Twenty of these are needed a year, to wind the 0.5 mm braided lines of a small rolling robot on 270° micro servos; each must move at least 28 mm of line over that turn without a second layer, and hold the line's end against 24 N at the servo's 0.15 N·m stall. With the line's plane as datum, the servo's collar ends 2.2 mm below it and its plastic horn reaches 2.0 mm above: a 7.2 mm hub with two arms 4.2 mm wide and 1.5 mm thick, cropped to 4.9 mm radius, and an M2 centre screw. A fixed wall stands 7.85 mm from the axis, and there is 5 mm of free height above the datum for the part with the screw's head.

Stroke sets the drum. With 0.5 mm line, 12 mm diameter gives 6.25 × 4.71 = 29.4 mm over 270°. Twenty degrees stay wound at full pay-out, so the line covers 290° at most and never crosses itself.

The spool is a cap over the servo's own horn, so no fine spline has to be printed. The horn's arms carry the torque: about 20 N on each at stall, or 9 MPa on the nylon. The pocket has 0.1 mm of play a side and a chamfered mouth. A 1 mm roof lets the centre screw clamp cap and horn together.

Flanges of 15 mm keep 0.35 mm from the fixed wall, less than the line's thickness. The groove is 1.2 mm wide. A 0.9 mm hole leads the line up through one flange to a stopper knot, which has a 2.4 mm recess beside the cap. Powder-printed PA12 forms pocket, groove and hole together.

CAD program (build123d, mm):

```python
"""Spool. The groove lies in z = 0. The horn enters from below, and its arms drive the spool."""

import math
from build123d import *

LINE_D = 0.5  # pre-stretched polyethylene braid, 300 N
SERVO_UP = 6.8
SERVO_COLLAR_H = 4
SPLINE_H = 3
SPLINE_L = 2.6
SPLINE_TOP = SERVO_UP + SERVO_COLLAR_H + SPLINE_H
HORN_D = 7.2
HORN_FLOOR = 1.2
HORN_ARM, HORN_R = (4.2, 1.5), 4.9  # width and thickness of its arms, which are cropped to this radius
DRUM_D, SPOOL_D, SPOOL_W, GROOVE_W = 12, 15, 3.6, 1.2
HORN_PLAY = 0.2
CAP_T = 1
SPOOL_HOLE = 2.2
LINE_HOLE_D, LINE_HOLE_A, KNOT_ROOM = 0.9, 90, 2.4  # a stopper knot holds the line's end above this hole
PITCH_R = (DRUM_D + LINE_D) / 2
EAR_Z = SPLINE_TOP - SPLINE_L + SPOOL_W / 2
HORN_TOP = SPLINE_TOP + HORN_FLOOR - EAR_Z  # from the plane of the lines
LEAD_IN = 0.3
UP = (Align.CENTER, Align.CENTER, Align.MIN)
DOWN = (Align.CENTER, Align.CENTER, Align.MAX)


def polar(radius, angle, z=0):
    return Vector(radius * math.cos(math.radians(angle)), radius * math.sin(math.radians(angle)), z)


def horn_arms(play=0.0):
    with BuildSketch(mode=Mode.PRIVATE) as arms:
        Circle(HORN_R + play / 2)
        Rectangle(SPOOL_D, HORN_ARM[0] + play, mode=Mode.INTERSECT)
    return arms.sketch


arms, mouth = horn_arms(HORN_PLAY), Plane.XY.offset(-SPOOL_W / 2)
with BuildPart() as spool:
    with BuildSketch(Plane.XZ):
        Rectangle(SPOOL_D / 2, SPOOL_W, align=(Align.MIN, Align.CENTER))
        with Locations((DRUM_D / 2, 0)):
            Rectangle(SPOOL_D, GROOVE_W, align=(Align.MIN, Align.CENTER), mode=Mode.SUBTRACT)
        Rectangle(DRUM_D / 2, HORN_TOP + CAP_T, align=(Align.MIN, Align.MIN))
    revolve(axis=Axis.Z)
    with BuildSketch(mouth):
        Circle((HORN_D + HORN_PLAY) / 2)
        add(arms)
    extrude(amount=SPOOL_W / 2 + HORN_TOP, mode=Mode.SUBTRACT)
    chamfer(spool.faces().sort_by(Axis.Z)[0].inner_wires()[0].edges(), LEAD_IN)
    Hole(SPOOL_HOLE / 2)
    with Locations(polar(PITCH_R, LINE_HOLE_A, SPOOL_W / 2)):  # the line comes up here from the groove
        Cylinder(LINE_HOLE_D / 2, SPOOL_W / 2, align=DOWN, mode=Mode.SUBTRACT)
        Cylinder(KNOT_ROOM / 2, SPOOL_W, align=UP, mode=Mode.SUBTRACT)

result = spool.part
```
